A hand-drawn sprung pin locks the turning head of a glazing robot by entering a slot in a disc.

- Side load from an off-centre pane: 9.3 kN. At twice that, nothing may be permanently bent (EN 13155).
- Guide: a 20 mm bore, 40 mm long. The disc begins 1 mm beyond its mouth and is 12 mm thick, with slots 20.1 mm wide. Arms lie directly behind four of its eight slots; behind the other four, 40 mm are free. The head also tilts until the pin points down.
- Behind the guide the bore continues at 20 mm for 12 mm, then narrows to 15 mm, and to 10.5 mm at the rear end, 72 mm from the mouth.
- A spring, 14 mm outside and 11.6 mm inside, 27 mm long when fitted, pushes the pin toward the disc from a seat 67 mm behind the mouth.
- A bought knob with an M8 thread, 15 mm deep, draws it from the rear and rests on the guide's end when locked.
- If the knob is lost, the pin must stay locked. 60 a year.

Strength comes first. The pin reaches 11 mm out of its guide: 10 mm into the disc, and 2 mm short of what lies behind. If all 9.3 kN acted at the tip, a 19.9 mm pin would see 9,300 x 11 / 774 = 132 MPa, and 264 MPa at twice the load. Quenched and tempered 42CrMo4 yields at about 750 MPa, so it is turned from bar in that state and zinc plated.

The thick part is 51 mm long and fills the 40 mm guide when locked. Its rear shoulder takes the spring. Drawn back 12 mm, that shoulder meets the step in the bore, and the tip is 2 mm clear of the disc.

A 10 mm stem passes through the spring to an M8 thread, 12 mm long, with a relief so that the knob tightens against the stem's shoulder. The pin goes in from the disc's side, so something behind the guide must stop it from going too far.

The knob alone is not enough. With the knob lost and no other stop, at the four slots with free space behind them the pin can slide 12 - 10 + 40 = 42 mm further when it points down, and so leave its 40 mm guide. The stem therefore ends 3 mm behind the guide, with a groove 9.6 mm in diameter and 1.1 mm wide for a 10 mm retaining ring (DIN 471), 1 mm thick. The groove's rear flank is 1 mm behind the guide's end, so the ring stops the pin at 11 mm, with or without the knob. It is fitted before the knob, with the pin pushed back.

When locked, the knob thus stands 3 mm behind the guide's end, 2 mm clear of the ring, and does not rest on the guide as the brief has it: the ring leaves no room for that.

The model, in CadQuery:

```python
"""Plunger pin. Quenched and tempered bar, 30 HRC as sold; greased. It goes in from the disc's side, and a retaining ring behind the guide stops it from sliding out again there, even without its knob. z points to the disc; the guide's mouth is at z = 42."""

import cadquery as cq

PLUNGER_D = 20
PLUNGER_PLAY = 0.1
PLUNGER_GUIDE = 40
PLUNGER_OUT = 11
PLUNGER_L = 42
PLUNGER_TAIL = 30
PLUNGER_STEM_END = PLUNGER_TAIL + 3  # the stem ends 3 behind the guide, to carry the ring
PLUNGER_GROOVE, PLUNGER_RING_T = (9.6, 1.1), 1  # for a 10 mm retaining ring, DIN 471, which bears on the guide's end
PLUNGER_STEM, PLUNGER_THREAD, PLUNGER_RELIEF = 10, (8, 12), (6, 3)  # the pin's stem, with M8 for the knob
PLUNGER_SHOULDER = PLUNGER_L - PLUNGER_GUIDE


def boss(d, length, low):
    return cq.Workplane("XY", origin=(0, 0, low)).circle(d / 2).extrude(length)


def plunger_relief():
    root, wide = PLUNGER_RELIEF
    return ring(root, PLUNGER_THREAD[0], wide, -PLUNGER_STEM_END - wide)


def ring(inside, outside, length, low=0):
    return cq.Workplane("XY", origin=(0, 0, low)).circle(outside / 2).circle(inside / 2).extrude(length)


thread_d, thread_l = PLUNGER_THREAD
result = (
    boss(PLUNGER_D - PLUNGER_PLAY, PLUNGER_L + PLUNGER_OUT - PLUNGER_SHOULDER, PLUNGER_SHOULDER)
    .edges("%CIRCLE")
    .chamfer(1)
    .union(boss(PLUNGER_STEM, PLUNGER_STEM_END + PLUNGER_SHOULDER, -PLUNGER_STEM_END))
    .union(boss(thread_d, thread_l, -PLUNGER_STEM_END - thread_l))
    .faces("<Z")
    .edges()
    .chamfer(1)
    .cut(plunger_relief())
    .cut(ring(PLUNGER_GROOVE[0], PLUNGER_STEM + 1, PLUNGER_GROOVE[1], -PLUNGER_TAIL - PLUNGER_RING_T))
)
```
